- Closes one end of a compressor's motor and carries a main bearing, a cylinder and two mounts. The same part serves both ends.
- Datum: shaft axis (y, toward the motor) crosses cylinder axis (z, up).
- Motor shell: 112 mm bore, 116 mm outside, ending at y 42. Four M5 tie bolts at x and z ±35.4, two inserted from each end.
- Bearing: 35 mm outside, 11 mm wide, held by retaining compound. Outer face at y 10 at one end, and at y 10.4 at the other, so that the tie bolts never load the balls.
- Cylinder sleeve: 70 mm outside, standing at z 63.5. Valve-plate legs, about 10 × 11 mm, stand at z 66.5 on a 70 mm square, with M5 screws.
- Rod: 24 mm wide, rocking 3.6° each way up into the sleeve. Its clamp screw goes in from the side at y 0, z −26; the crank's set screw goes in from below at x 0, y −12.
- Fan: 54 mm radius, blowing toward the motor. Its guard meets the housing at y −46, snaps in with a barb on each side at y −32, z 0, and covers the rod's slot where it runs out through the rim.
- Mounts: M6 studs at x ±44, y 5, z −64.
- Loads: 890 N piston force; 1 kN at the bearing.
- 40,000 a year.

Bearing, cylinder and mounts must stay aligned, and air must pass between them. One A380 die casting does it all, and 40,000 a year pays for the side slides that core the air slots and feet.

The barrel is 121 mm outside with a wall from 2.5 mm at the rim. A 5 mm web carries the bearing on four spokes, with windows between them for the fan's air. The 112.08 mm spigot presses into the shell; it is turned in one chucking with the 35.02 mm bearing seat, so the two run true.

The sleeve's seat and the leg pads are milled in one set-up, because their difference in height decides how the cylinder is clamped. The lugs give the head screws about 8 mm of thread. A slot about 32 mm wide lets the rod rock.

Two tie-bolt holes are clear and two tapped, so the same part fits either end.

The part in CadQuery (millimetres):

```python
"""Housing."""

from math import radians, sqrt, tan
import cadquery as cq

AXIS_Z = 64  # shaft above the floor; other heights count from the shaft
STOCK, DRAFT = 0.5, 2  # machining stock and draft angle of the die castings
SEAT_D = 70.2
LUG_Z = 58.5
DECK_Z = 64
SEAT_Z = 63.5
PAD_Z = 66.5
DECK_W = 82.5
PLATE_L = 83
CORNER_R = 5.5
LEG = 11
SCREW_PITCH = 70
HEAD_SCREWS = [(x * SCREW_PITCH / 2, y * SCREW_PITCH / 2) for x, y in ((-1, -1), (1, -1), (1, 1), (-1, 1))]
BARREL_R, BARREL_WALL, RIM_Y, RIM_LEAD, STEP_Y, SPIGOT_L = 60.5, 2.5, -46, 0.7, 42, 3
LIP_Y, WEB_Y, WEB_T, HUB_R = 8, 10, 5, 22  # bearing web
MAIN_BEARING = (15, 35, 11)
BEARING_SEAT_D, BOSS_END_Y, SPIGOT_R = MAIN_BEARING[1] + 0.02, 22, 56.04
BOLT_R, BOLT_SEAT_Y, BOLT_BOSS_Y = 50, 20, 30  # tie bolts
BOLTS = [(x * BOLT_R * sqrt(0.5), z * BOLT_R * sqrt(0.5)) for x in (1, -1) for z in (1, -1)]
EAR_X, EAR_Y, EAR_H = 71.5, 13, 13
SIDE_PAD_X, SIDE_PAD_Z, SIDE_PAD_YS = -50, 44, (0, 34)
FOOT_W, FOOT_L, FOOT_Y, FOOT_GAP, SOLE, GATE_PAD_Z = 104, 24, 5, 56, 5, 60.7
MOUNT_X, MOUNT_D, MOUNT_L = 44, 6, 10  # M6 threads for rubber mounts with studs to 18 long
ROD_SLOT_W, NECK_X, LUG_X, CATCH_Y, ACCESS_Y = 32, 23, 39.5, -32, -12
CLAMP_HOLE_Z, CLAMP_HOLE_D = -26, 9.5  # in line with the rod's clamp screw at half stroke
NOTCH_W = 9
CATCH_L = 6
CATCH_PLAY = 0.3
SHELL_R = 58
SHELL_BORE_R = 56


def slope(length, angle=DRAFT):
    return length * tan(radians(angle))


def revolved(*profile):
    """A solid of revolution about the shaft through (radius, y) points."""
    return cq.Workplane("ZY").polyline(profile).close().revolve(360, (0, 0, 0), (0, 1, 0))


def rounded(length, width, radius, *places):
    """Rectangles with rounded corners, centred on the places."""
    return cq.Sketch().push(places or [(0, 0)]).rect(length, width).reset().vertices().fillet(radius)


def across(x):
    """The plane square to the x axis at x."""
    return cq.Workplane("YZ", origin=(x, 0, 0))


def level(z):
    """The level plane at z."""
    return cq.Workplane("XY", origin=(0, 0, z))


def section(y):
    """The plane square to the shaft at y; it looks toward the fan."""
    return cq.Workplane("XZ", origin=(0, y, 0))


def sleeve_ribs(length):
    """Four diagonal ribs that centre the sleeve."""
    r = SEAT_D / 2 - 0.2 + length / 2
    places = [cq.Location((0, 0, 0), (0, 0, 1), a) * cq.Location((r, 0, 0)) for a in (45, 135, 225, 315)]
    return rounded(length, 6, 1, *places)


def crank_room():
    """The room of fan and crank, from the rim to the bearing web."""
    r = BARREL_R - BARREL_WALL
    room = revolved((0, RIM_Y), (r + RIM_LEAD, RIM_Y), (r, RIM_Y + RIM_LEAD), (r - slope(WEB_Y - RIM_Y, 1.3), WEB_Y), (0, WEB_Y))
    return room.faces(">Y").edges().fillet(0.8)


def bolt_wells():
    """They sink the tie bolts' heads below the web."""
    return section(WEB_Y - 1).pushPoints(BOLTS).circle(5.2).extrude(WEB_Y - 1 - BOLT_SEAT_Y, taper=3)


def coil_room(start=WEB_Y + WEB_T):
    """The room of the winding, from the bearing web to the spigot's end."""
    r, end = SHELL_BORE_R - 1.8, STEP_Y + SPIGOT_L + STOCK
    return revolved((0, start), (r - slope(end - start, 1.7), start), (r, end), (0, end))


def deck_openings():
    """The rod's slot, an air slot behind the web, and the cored leads of the head screws."""
    top = PAD_Z + STOCK
    rod_slot = level(top).placeSketch(rounded(ROD_SLOT_W + 0.5, 65, 4, (0, LIP_Y + 1 - 65 / 2))).extrude(-20, taper=DRAFT)
    air_slot = level(top).placeSketch(rounded(ROD_SLOT_W, 22, 4, (0, WEB_Y + WEB_T + 1 + 22 / 2))).extrude(-20, taper=DRAFT)
    bridge = level(top).moveTo(0, WEB_Y + WEB_T / 2).rect(ROD_SLOT_W - 0.5, 20).extrude(-9, taper=DRAFT)
    openings = rod_slot.union(air_slot).union(bridge)
    for x, y in HEAD_SCREWS:
        openings = openings.union(cq.Workplane(obj=cq.Solid.makeCone(1.45, 1.9, 7, cq.Vector(x, y, top - 7))))
    return openings


def foot_gap():
    """The gap between the feet, and the cored leads of their threads."""
    gap = level(-AXIS_Z - 30).moveTo(0, FOOT_Y).rect(FOOT_GAP + 3, FOOT_L + 8).extrude(45, taper=3)
    for side in (-1, 1):
        lead = cq.Solid.makeCone(2.25, 1.8, MOUNT_L - 1, cq.Vector(side * MOUNT_X, FOOT_Y, -AXIS_Z - 1))
        # these keep the ribs thin
        core = cq.Solid.makeCone(3.2, 2.7, MOUNT_L - 2, cq.Vector(side * (FOOT_GAP / 2 + MOUNT_X - 1.5) / 2, FOOT_Y, -AXIS_Z - 1))
        gap = gap.union(cq.Workplane(obj=lead)).union(cq.Workplane(obj=core))
    return gap


def housing_casting():
    # deck, with its lugs and the gussets under them
    housing = level(50).placeSketch(rounded(DECK_W + 1, PLATE_L + 1, CORNER_R + 1)).extrude(DECK_Z - 50, taper=DRAFT)
    notch = (
        section(PLATE_L)
        .polyline([(NECK_X, 45), (46, 45), (46, DECK_Z + 3), (LUG_X, LUG_Z), (NECK_X, LUG_Z - 0.7)])
        .close()
        .extrude(2 * PLATE_L)
        .edges(cq.selectors.NearestToPointSelector((LUG_X, 0, LUG_Z)))
        .fillet(3)
        .mirror("YZ", union=True)
    )
    housing = housing.cut(notch)
    gusset_end = section(PLATE_L).polyline([(LUG_X, 62), (LUG_X, 55), (49, 36), (50, 62)]).close().extrude(2 * PLATE_L)
    gussets = (
        across(NECK_X - 2)
        .pushPoints([(-24, 47), (24, 47)])
        .rect(4.5, 28)
        .extrude(28, taper=1.5)
        .cut(gusset_end)
        .mirror("YZ", union=True)
    )
    housing = housing.union(gussets)
    pads = level(DECK_Z).placeSketch(rounded(LEG + 0.8, LEG + 0.8, CORNER_R - 0.5, *HEAD_SCREWS)).extrude(PAD_Z + STOCK - DECK_Z, taper=5)
    ribs = level(DECK_Z).placeSketch(sleeve_ribs(12)).extrude(PAD_Z - 0.2 - DECK_Z, taper=5)
    housing = housing.union(pads).union(ribs)

    # feet, cored from the side
    feet = across(0).placeSketch(rounded(FOOT_L, 44, 2.5, (FOOT_Y, -AXIS_Z - 1 + 22))).extrude(FOOT_W / 2, taper=0.7)
    core = (
        across(FOOT_W / 2)
        .placeSketch(rounded(FOOT_L - 7, 44, 2.5, (FOOT_Y, SOLE - AXIS_Z - 0.5 + 22)))
        .extrude((FOOT_GAP - FOOT_W) / 2 + 3, taper=DRAFT)
    )
    rib = (  # a rib for the mount's thread
        across(FOOT_GAP / 2 + 2)
        .placeSketch(rounded(2 * MOUNT_D, MOUNT_L - 0.5, 2.5, (FOOT_Y, MOUNT_L + 0.3 - AXIS_Z - (MOUNT_L - 0.5) / 2)))
        .extrude(MOUNT_X + MOUNT_D - FOOT_GAP / 2 - 2, taper=1)
    )
    feet = feet.cut(core).union(rib).mirror("YZ", union=True).cut(foot_gap())
    housing = housing.union(feet)

    # barrel, spigot, side ears and pads
    end = STEP_Y + SPIGOT_L + STOCK
    barrel = revolved((0, RIM_Y), (BARREL_R - RIM_LEAD, RIM_Y), (BARREL_R, RIM_Y + RIM_LEAD), (BARREL_R, WEB_Y - 2), (SHELL_R, WEB_Y + WEB_T + 3),
                      (SHELL_R, STEP_Y + STOCK), (SHELL_BORE_R + STOCK + 0.2, STEP_Y + STOCK), (SHELL_BORE_R + STOCK, end), (0, end))
    ears = (
        across(50)
        .moveTo(EAR_Y, 0)
        .rect(7.5, EAR_H)
        .extrude(EAR_X - 50, taper=3)
        .faces(">X")
        .edges("|Y")
        .fillet(5)
        .edges()
        .filter(lambda e: e.Center().x > 51 and abs(e.Center().y - EAR_Y) > 1)
        .fillet(1.2)
        .mirror("YZ", union=True)
    )
    side_pads = (
        across(-26)
        .pushPoints([(y, SIDE_PAD_Z - 8) for y in SIDE_PAD_YS])
        .slot2D(17.5 + 10, 10, 90)
        .extrude(SIDE_PAD_X + 26, taper=DRAFT)
    )
    # for an accessory's tapping screws
    side_leads = across(SIDE_PAD_X).pushPoints([(y, SIDE_PAD_Z) for y in SIDE_PAD_YS]).circle(2.1).extrude(10, taper=3)
    # pad for the gate
    gate_pad = level(2 - BARREL_R).placeSketch(rounded(14, 28, 4, (0, ACCESS_Y - 8))).extrude(-2.5, taper=15)
    housing = housing.union(barrel).union(ears).union(side_pads).cut(side_leads).union(gate_pad)
    housing = housing.cut(crank_room()).cut(coil_room())

    # bearing web: four spokes, bolt bosses and the hub
    windows = (
        cq.Sketch()
        .circle(BOLT_R + 2.5)
        .circle(HUB_R + 0.5, mode="s")
        .rect(2 * BOLT_R + 10, 13, mode="s")
        .rect(13, 2 * BOLT_R + 10, mode="s")
        .reset()
        .vertices()
        .fillet(3)
    )
    diagonal = cq.Plane(origin=(0, WEB_Y + WEB_T, 0), xDir=(1, 0, 1), normal=(0, -1, 0))
    housing = housing.cut(cq.Workplane(diagonal).placeSketch(windows).extrude(WEB_T, taper=4))
    boss = revolved((0, WEB_Y), (7.5, WEB_Y), (7, BOLT_SEAT_Y + 2), (5, BOLT_BOSS_Y), (0, BOLT_BOSS_Y))
    lead = revolved((0, BOLT_SEAT_Y), (1.5, BOLT_SEAT_Y), (2, BOLT_BOSS_Y), (0, BOLT_BOSS_Y))
    for x, z in BOLTS:
        housing = housing.union(boss.translate((x, 0, z))).cut(lead.translate((x, 0, z)))
    housing = housing.cut(bolt_wells())
    hub = revolved((0, LIP_Y), (HUB_R - 2.5, LIP_Y), (HUB_R - 1.5, WEB_Y), (HUB_R, WEB_Y + WEB_T), (HUB_R - 0.5, BOSS_END_Y), (0, BOSS_END_Y))
    r = BEARING_SEAT_D / 2 - 0.3
    bore = revolved((0, LIP_Y), (15.2, LIP_Y), (15, WEB_Y), (15, WEB_Y + 0.3), (r - 0.5, WEB_Y + 0.3), (r, BOSS_END_Y), (0, BOSS_END_Y))
    housing = housing.union(hub).cut(bore).cut(deck_openings())

    # air slots, the windows for the guard's barbs, and the holes for the clamp screw and its key
    slots = (
        across(BARREL_R + 1)
        .pushPoints([(31, z) for z in (-25, -15, -5, 5, 15)])
        .slot2D(16, 6)
        .pushPoints([(CATCH_Y - CATCH_PLAY + CATCH_L / 2, 0)])
        .rect(CATCH_L, NOTCH_W + 1)
        .pushPoints([(0, CLAMP_HOLE_Z)])
        .circle(CLAMP_HOLE_D / 2)
        .extrude(-20, taper=3)
        .mirror("YZ", union=True)
    )
    return housing.cut(slots)


housing = housing_casting()
r, end = SPIGOT_R, STEP_Y + SPIGOT_L
housing = housing.cut(revolved((50, end), (r - 0.5, end), (r, end - 0.5), (r, STEP_Y), (SHELL_R + 1, STEP_Y), (SHELL_R + 1, end + 1), (50, end + 1)))
r = BEARING_SEAT_D / 2
housing = housing.cut(revolved((0, WEB_Y), (r, WEB_Y), (r, BOSS_END_Y - 0.5), (r + 0.5, BOSS_END_Y), (0, BOSS_END_Y)))
housing = (
    housing.copyWorkplane(level(PAD_Z))
    .rect(PLATE_L, PLATE_L)
    .cutBlind(1)
    .pushPoints([(0, 0)])
    .hole(SEAT_D, PAD_Z - SEAT_Z)
    .pushPoints(HEAD_SCREWS)
    .hole(5, 11)
)
floor = cq.Plane(origin=(0, FOOT_Y, -AXIS_Z), xDir=(1, 0, 0), normal=(0, 0, -1))
housing = (
    housing.copyWorkplane(cq.Workplane(floor))
    .rect(FOOT_W, FOOT_L)
    .cutBlind(2)
    .pushPoints([(-MOUNT_X, 0), (MOUNT_X, 0)])
    .hole(MOUNT_D, MOUNT_L + 2)
    .pushPoints([(0, FOOT_Y - ACCESS_Y)])  # for the set screw's key
    .hole(6.6, 12)
)
housing = housing.cut(level(-GATE_PAD_Z).moveTo(0, ACCESS_Y - 8).rect(20, 36).extrude(-2))
for x, z in BOLTS:  # clear on one side, tapped on the other, so that both housings are alike
    housing = housing.copyWorkplane(section(BOLT_SEAT_Y)).pushPoints([(x, z)]).hole(5.5 if x > 0 else 5, BOLT_BOSS_Y - BOLT_SEAT_Y)

result = housing
```
